A toy robot's upper arm is a flat frame, 7.8 mm thick, and a rounded shoulder is made of two half shells, one on each face; this is one half, needed 40,000 times a year, and its mirror image covers the other face. With the datum on the shoulder axis at the middle of the frame's thickness, and distances outward from the torso and up the arm, the frame has 4.8 mm holes at 16.5 mm out, 7 mm up and at 23 mm out, 7 mm down, and one 24 mm snap pin may pass through both shells. The left arm turns all the way round: the torso's side lies at 3.9 mm out, a flank panel that stands out to 11.9 mm begins 21 mm from the axis, and a screwdriver must reach the pivot screw along the axis from outside.

Close to the torso the shell must stay within 21 mm of the shoulder axis, or it hits the flank panel as the arm swings. Its farthest corner there is about 20 mm away. It starts at 5 mm out, 1.1 mm clear of the torso's side, with a 2 mm wall that closes this end. The outer end, at 41.5 mm, stays open, and that is where the screwdriver enters.

The 24 mm pin spans three layers of 8 mm, so the shell's boss fills the layer from the frame to 11.9 mm. Where the curved skin lies lower than that, the boss stands out as a rim round the hole. A post in the second hole stops the shell turning on its one pin.

The skin is 1.6 mm thick and ends 0.15 mm short of the middle plane, so the halves meet with a fine seam. A notch in that edge and a step at the lower inner corner complete the outline.

ABS, injection moulded, suits an open half shell: everything points one way and leaves the mould without slides.

The part in CadQuery (millimetres):

```python
"""Pauldron."""

import math
import cadquery as cq

PITCH = 8
BEAM = 7.8
HALF = BEAM / 2
HOLE = 4.8
RECESS_D, RECESS = 5.6, 0.5  # seat of a pin's collar or lip
RAMP = 35  # of a lip, and of the ledge behind which it catches: 15 to 20 N pull a pin or a peg
HOLE_DRAFT = 0.01  # of radius for each mm from a hole's middle
PIN_D = 4.7
WALL = 1.6
DRAFT = 0.7
SLOPE = math.tan(math.radians(DRAFT))
SHUT_OFF = 3  # lean of a notch's sides, along which the halves of its mould shut
LEAN = math.tan(math.radians(SHUT_OFF))
PAULDRON = [(5, -8.2, 18.2, 15.5, 0.15, 0.8), (41.5, -13, 15, 9, 0.15, 0.8)]
PAULDRON_PIN, PAULDRON_POST, PAULDRON_NOTCH, PAULDRON_STEP = (16.5, 7), (23, -7), (11, 20, 3.5), (14, -7.7)
END_WALL = 2
STATIONS = [i / 24 for i in range(25)]  # along a shell's curve


def turned(*points):
    """A solid of revolution about z, from (radius, z) points."""
    return cq.Workplane("XZ").polyline(points).close().revolve(360, (0, 0, 0), (0, 1, 0))


def post(d, root, tip):
    """A round post, or the core of a hole, d across at its tip and drafted toward its root."""
    return turned((0, root), (d / 2 + SLOPE * abs(tip - root), root), (d / 2, tip), (0, tip))


def leaning(x0, x1, y0, y1, floor, mouth):
    """A notch through a wall that runs along x: from x0 to x1 at its floor, and wider toward its mouth."""
    spread = LEAN * abs(mouth - floor)
    return (
        cq.Workplane("XZ", origin=(0, y0, 0))
        .polyline([(x0, floor), (x1, floor), (x1 + spread, mouth), (x0 - spread, mouth)])
        .close()
        .extrude(y0 - y1)
    )


def pin_hole(far=0.1):
    """A hole through a beam, drafted from its middle, with a ramped recess at each end; far carries the upper recess on, through a shell."""
    r, seat, ledge = HOLE / 2, RECESS_D / 2, HALF - RECESS
    throat = ledge - (seat - r) / math.tan(math.radians(RAMP))
    mouth = r + HOLE_DRAFT * throat
    bore = [(seat, -ledge), (mouth, -throat), (r, 0), (mouth, throat), (seat, ledge)]
    return turned((0, -4), (seat + 0.03, -4), *bore, (seat + 0.03 + SLOPE * far, HALF + far), (0, HALF + far))


def arc_of(section, inset):
    """(y, z) points of a shell's conic curve from crown to foot, inset from its outside."""
    _, crown_y, crown_z, foot_y, foot_z, fullness = section
    corner = foot_y - 0.03 * (crown_z - foot_z) - inset
    points = []
    for t in STATIONS:
        a, b, c = (1 - t) ** 2, 2 * fullness * t * (1 - t), t**2
        y = (a * crown_y + b * corner + c * (foot_y - inset)) / (a + b + c)
        z = ((a + b) * (crown_z - inset) + c * foot_z) / (a + b + c)
        points.append((y, z))
    return points


def skin(sections):
    """The wall of a curved shell, lofted along x."""
    wires = []
    for section in sections:
        outer, inner = arc_of(section, 0), arc_of(section, WALL)
        wires.append(
            cq.Workplane("YZ", origin=(section[0], 0, 0))
            .spline(outer, parameters=STATIONS)
            .lineTo(*inner[-1])
            .spline(inner[-2::-1], parameters=STATIONS, includeCurrent=True)
            .close()
            .val()
        )
    return cq.Workplane(obj=cq.Solid.makeLoft(wires, True))


def beneath(sections, inset=WALL / 2):
    """What lies under a shell, from so deep in its wall."""
    wires = []
    for section in sections:
        curve = arc_of(section, inset)
        (crown_y, _), (foot_y, foot_z) = curve[0], curve[-1]
        wires.append(
            cq.Workplane("YZ", origin=(section[0], 0, 0))
            .spline(curve, parameters=STATIONS)
            .lineTo(foot_y, foot_z - 30)
            .lineTo(crown_y, foot_z - 30)
            .close()
            .val()
        )
    return cq.Workplane(obj=cq.Solid.makeLoft(wires, True))


def notch_tool(sections, x0, x1, high):
    """Takes so much off a shell's foot, from x0 to x1."""
    first, last = sections
    foot_y, foot_z = (a + (b - a) * ((x0 + x1) / 2 - first[0]) / (last[0] - first[0]) for a, b in zip(first[3:5], last[3:5]))
    return leaning(x0, x1, foot_y - 3.6, 4 * foot_y, foot_z + high, foot_z - 30)


def make_pauldron():
    """A curved shell over a beam at z = 0: a boss for a snap pin, with a rim where it breaks through, a post that locates it,
    a notch in its foot, a step in its crown, and an end wall down to the beam."""
    (end, _, _, foot, _, _), (step_x, step_y) = PAULDRON[0], PAULDRON_STEP
    seat, high = PITCH - HALF, max(s[2] for s in PAULDRON) + 1
    under = beneath(PAULDRON)

    wall = (
        cq.Workplane("XY", origin=(end, step_y, high))
        .rect(END_WALL, foot - step_y, centered=False)
        .extrude(seat - high, taper=DRAFT)
    )
    bosses = (
        wall.union(post(BEAM - 0.3, high, seat).translate((*PAULDRON_PIN, 0)))
        .union(post(PIN_D - 0.1, high, 1).translate((*PAULDRON_POST, 0)))
        .cut(post(2.2, 0.9, high).translate((*PAULDRON_POST, 0)))
        .intersect(under)
    )

    rim = post(BEAM - 0.4, seat, PITCH + HALF).translate((*PAULDRON_PIN, 0)).cut(under)
    step = cq.Workplane("XY", origin=(0, -30, 0)).box(step_x, step_y + 30, 30, centered=False)
    return (
        skin(PAULDRON)
        .union(rim)
        .cut(step)
        .cut(notch_tool(PAULDRON, *PAULDRON_NOTCH))
        .union(bosses)
        .cut(pin_hole(high).translate((*PAULDRON_PIN, PITCH)))
    )


result = make_pauldron()
```
